All units of a bench-top rework station stand on this plate, which fixes their distances. 200 a year.

Millimetres; x from the plate's middle, y from its front edge.

- Six feet below, 26 high, M8 studs 8 long: (26,24) (258,24) (-260,170) (-260,440) (26,440) (258,440).
- Screwed from above: M3 at x 74/266, y 40/80; M5 at (213,26); M6 at x 129/235, y 392/476.
- Electronics box: M3 at x 87/177, y 181/235, and at (208,143) (208,213) (178,132) (178,168) (190,116); the last takes the screw that earths the plate. Screw heads under it at x 95/150, y 138. Air opening 80 x 44 round (132,208).
- Screwed from below: M4 at x 74/148/240, y 5.5; M3 at x 95/111, y 62; M5 at x -298/-272, y 137; M6 at x 58/300, y 338.
- Reflow unit, 18 above the plate, located by four buffers, 25 across, 20 high, M6 from below: x -272/2, y 47; x -287/17, y 474.
- Carries 29 kg; weighs at most 9 kg.

The mass limit picks the material. A plate that reaches all these points measures 620 x 490 mm. At 10 mm thick it weighs 8.2 kg in aluminium and 23.8 kg in steel. I take 6061-T6, milled and black anodised.

Anodising insulates, so a plate anodised all over would leave the earth screw at (190,116) without sure contact. So that M3 hole is only drilled before anodising and tapped after it, and the screw meets bare metal.

Ten millimetres also gives the threads enough length: the feet's 8 mm studs hold over their whole length, and M6 has up to 10 mm. So everything screwed from above goes into a plain tapped through hole, with no inserts.

The buffers are 20 mm high but the unit sits 18 mm up, so each gets a seat 2 mm deep. At 25.5 mm across, the seats also locate the unit. The M4 screws from below are countersunk. The other heads hang free, since the feet leave 26 mm.

Two 9 mm holes clear the screw heads under the electronics box, and the air opening has 6 mm corner radii for the cutter. The plate's own corners are rounded by 2 mm.

The part in FreeCAD (millimetres):

```python
"""Baseplate."""

import FreeCAD as App
import Part
from FreeCAD import Vector

CLEARANCE = {3: 3.4, 4: 4.5, 5: 5.5, 6: 6.6}  # ISO 273 medium
CSK_HEAD = 2.24  # ISO 10642: head over thread


def grid(us, vs):
    return [(u, v) for u in us for v in vs]


def both(size, middle=0):
    return (middle - size, middle + size)


# Each set of screws is given by its points in x and y.
# The screws of the rails and the pump go in with medium threadlocker.
PLATE_W, PLATE_D, PLATE_T, PLATE_Z = 620, 490, 10, 36
FEET = [(26, 24), (258, 24), (-260, 170), (-260, 440), (26, 440), (258, 440)]
HEATER_X, NOZZLE_X, AXIS_Y = -135, 182, 192  # each unit's x and y count from its working axis
TABLE = (170, 60)
FINE_X = (103, 193)
Y_RAILS_X = both(96, TABLE[0])
FINE_TIP_Y = 22
CRANK_ARM = 20
CRANK = (FINE_X[1] + CRANK_ARM, FINE_TIP_Y + 4)
BLOCK_D = 12
BLOCK_HOLES = 8
Y_ABUTMENT_Y = FINE_TIP_Y + BLOCK_D / 2 + 34
Y_RAIL_SCREWS = grid(Y_RAILS_X, both(20, TABLE[1]))
Y_ABUTMENT_SCREWS = grid(both(BLOCK_HOLES, FINE_X[0]), [Y_ABUTMENT_Y])
TABLE_BAR_SCREWS = grid((74, 148, 240), [5.5])
ROD_Y = 338
POSTS_X = (58, 300)
POST_SCREWS = grid(POSTS_X, [ROD_Y])
BOX_SUPPLY = (122.5, 138)
BOX_BOARD = (132, 208)
BOX_PUMP = (208, 178)
BOX_VALVE = (178, 150)
BOARD_HOLES, PUMP_HOLES, VALVE_HOLES = (45, 27), 30, 18
SUPPLY_HOLES = 27.5  # its maker lets a screw enter 2 mm only
FLOOR_VENTS = (40, 22)
BOX_SUPPLY_SCREWS = grid(both(SUPPLY_HOLES, BOX_SUPPLY[0]), [BOX_SUPPLY[1]])
BOX_BOARD_SCREWS = grid(both(BOARD_HOLES[0], BOX_BOARD[0]), both(BOARD_HOLES[1], BOX_BOARD[1]))
BOX_PUMP_SCREWS = grid([BOX_PUMP[0]], both(PUMP_HOLES + 5, BOX_PUMP[1]))
BOX_VALVE_SCREWS = grid([BOX_VALVE[0]], both(VALVE_HOLES, BOX_VALVE[1]))
BOX_EARTH_SCREW = [(190, 116)]
PAN = (0, 0, 54)
PAN_FEET, BUFFER_D, BUFFER_H = grid(both(137), [-145]) + grid(both(152), [282]), 25, 20
BUFFER_SEAT = PLATE_Z + BUFFER_H - PAN[2]
COLUMN_T = 6
BEAM_W = 70
PILLAR_X = BEAM_W / 2 + COLUMN_T
PILLAR_FOOT_Y = (188, 296)
PILLAR_FOOT_W = 24
PILLAR_BASE_SCREWS = grid(both(PILLAR_X + PILLAR_FOOT_W / 2), both(42, sum(PILLAR_FOOT_Y) / 2))
CAMERA_POST = (-380, 137)
CAMERA_ARM_SCREWS = grid((-298, -272), [CAMERA_POST[1]])


def block(xs, ys, radius):
    """A block as thick as the plate, between two x and two y; radius rounds its upright edges."""
    box = Part.makeBox(xs[1] - xs[0], ys[1] - ys[0], PLATE_T, Vector(xs[0], ys[0], -PLATE_T))
    upright = [e for e in box.Edges if e.BoundBox.ZLength > PLATE_T / 2]
    return box.makeFillet(radius, upright)


def holes(points, diameter, depth=PLATE_T):
    """Cutters for holes from the top face down."""
    return [Part.makeCylinder(diameter / 2, depth, Vector(x, y, -depth)) for x, y in points]


def countersinks(points, diameter, head):
    """Cutters for 90 degree countersinks in the underside."""
    return [Part.makeCone(head / 2, diameter / 2, (head - diameter) / 2, Vector(x, y, -PLATE_T)) for x, y in points]


# The top face lies at z = 0.
piece = block(both(PLATE_W / 2), (0, PLATE_D), 2)
piece = piece.cut(holes(FEET, 8))
piece = piece.cut(holes([CRANK], 5))
piece = piece.cut(holes(BOX_BOARD_SCREWS, 3))
piece = piece.cut(holes(BOX_SUPPLY_SCREWS, 9))
piece = piece.cut(block(both(FLOOR_VENTS[0], BOX_BOARD[0]), both(FLOOR_VENTS[1], BOX_BOARD[1]), 6))

pan_feet = [(HEATER_X + x, AXIS_Y + y) for x, y in PAN_FEET]
piece = piece.cut(holes(pan_feet, BUFFER_D + 0.5, BUFFER_SEAT))  # these seats locate the reflow unit
piece = piece.cut(holes(pan_feet, CLEARANCE[6]))

piece = piece.cut(holes(Y_RAIL_SCREWS + BOX_PUMP_SCREWS + BOX_VALVE_SCREWS, 3))
piece = piece.cut(holes(BOX_EARTH_SCREW, 3))  # tapped after anodising: the earth screw needs bare metal

piece = piece.cut(holes(Y_ABUTMENT_SCREWS, CLEARANCE[3]))
piece = piece.cut(holes(TABLE_BAR_SCREWS, CLEARANCE[4]))
piece = piece.cut(countersinks(TABLE_BAR_SCREWS, CLEARANCE[4], CSK_HEAD * 4 + 0.1))
piece = piece.cut(holes(POST_SCREWS, CLEARANCE[6]))
piece = piece.cut(holes(CAMERA_ARM_SCREWS, CLEARANCE[5]))
piece = piece.cut(holes([(NOZZLE_X + x, AXIS_Y + y) for x, y in PILLAR_BASE_SCREWS], 6))

result = piece
Part.show(result)
```
